Under the base plate of a gimbal camera sit a small circuit board and a video converter. The board needs a housing that also carries the converter.

Datum: the flat outer face of the camera's base plate, z = 0, with z negative away from it.
- Board: 32 × 52 × 1 mm, centred at (10, 42), two M2 screws at (−2, 39.5) and (22, 39.5) into threads in the base plate, its parts facing away from the plate and 3 mm high.
- Its four plug sockets open at the edges: two toward −x at y = 61.5 (5 pins) and 48 (3 pins), one toward +y at x = 19 (6 pins), one toward −y at x = 17 (4 pins). Pitch 1 mm; the plugs must go in with the board fitted.
- Converter: a flat box, 43 × 56 mm, centred at (13.5, 42), with M3 threads at (30, 20) and (30, 62). Screws come through the base plate.
- Everything swings with the camera, so grams count.
- 1,000 a year.

The converter is a flat box of about the right size, so it can be the lid. What remains is an open tray, 43 × 56 mm and 6.5 mm deep, between it and the base plate.

I mould it in PC-ABS. With 1.2 mm walls, four ports and two columns it would be slow to mill a thousand times. The mould parts at the rim, and the sides have 1° of draft.

Two 6 mm columns run the full depth round the M3 screws. They take the clamping force, so the thin walls don't. The board sits on two pads that lift it 0.5 mm off the floor, which leaves 3.8 mm over it for its parts.

Each port is an open notch in the rim, with 1 mm of width for each pin and 3.4 mm more for the plug's housing. Being open, it needs no slide in the mould. Its sides lean 3°, because the two halves of the mould shut against each other there and would scuff on a steeper face.

CAD program (CadQuery, mm):

```python
"""Camera tray. It hangs under the camera base, and the video converter is its lid."""

import cadquery as cq

M2_CLEAR = 2.4
M3_CLEAR = 3.4
DRAFT, SHUT_OFF = 1, 3  # the sides of a moulded port lean more, as the mould's halves shut on each other there

CONVERTER, CONVERTER_AT, CONVERTER_SCREWS = (6.5, 43, 56), (13.5, 42), [(30, 20), (30, 62)]
TRAY_H = 6.5
TRAY_WALL = 1.2
TRAY_SEAT = 1.7
CAMERA_BOARD_SCREWS = [(-2, 39.5), (22, 39.5)]
GIMBAL_BUS = ["GND", "GCANH", "GCANL"]
CAMERA_PINS = ["VCAM", *GIMBAL_BUS, "VIDEO"]
SENSOR_PINS, SHUTTER_PINS, CONVERTER_PINS = ["+5V", "CS", "SCK", "MISO", "MOSI", "GND"], ["+5V", "TRIGGER", "GND"], ["+5V", "GND", "VIDEO", "GND"]
CAMERA_SOCKETS = {"J1": ((-2.6, 61.5), 180, CAMERA_PINS), "J2": ((-2.6, 48), 180, SHUTTER_PINS), "J3": ((19, 64.6), 90, SENSOR_PINS), "J4": ((17, 19.4), 270, CONVERTER_PINS)}


def level(z):
    return cq.Workplane("XY", origin=(0, 0, z))


def panel(w, h, radius):
    return cq.Sketch().rect(w, h).vertices().fillet(radius)


def tray_room():
    depth = TRAY_H - TRAY_WALL
    inside = panel(*(size - 2 * TRAY_WALL for size in CONVERTER[1:]), 1.8)
    room = level(-TRAY_H).center(*CONVERTER_AT).placeSketch(inside).extrude(depth, taper=DRAFT)
    for spot, mouth, pins in CAMERA_SOCKETS.values():
        port = (
            level(-TRAY_H)
            .transformed(offset=(*spot, 0), rotate=(0, 0, mouth))
            .center(3.5, 0)
            .rect(7, len(pins) + 2 * 1.7)
            .extrude(depth - 1.2, taper=SHUT_OFF)
        )
        room = room.union(port)
    posts = level(-TRAY_H).pushPoints(CONVERTER_SCREWS).circle(6 / 2).extrude(depth, taper=-DRAFT)
    seats = level(0).pushPoints(CAMERA_BOARD_SCREWS).circle(5 / 2).extrude(-TRAY_SEAT)
    return room.cut(posts).cut(seats)


converter_holes = level(-TRAY_H).pushPoints(CONVERTER_SCREWS).circle(M3_CLEAR / 2).extrude(TRAY_H, taper=0.6)
camera_holes = level(0).pushPoints(CAMERA_BOARD_SCREWS).circle(M2_CLEAR / 2).extrude(-TRAY_SEAT)

tray = (
    level(-TRAY_H)
    .center(*CONVERTER_AT)
    .placeSketch(panel(*CONVERTER[1:], 3))
    .extrude(TRAY_H, taper=DRAFT)
    .cut(tray_room())
    .cut(converter_holes)
    .cut(camera_holes)
)

result = tray
```
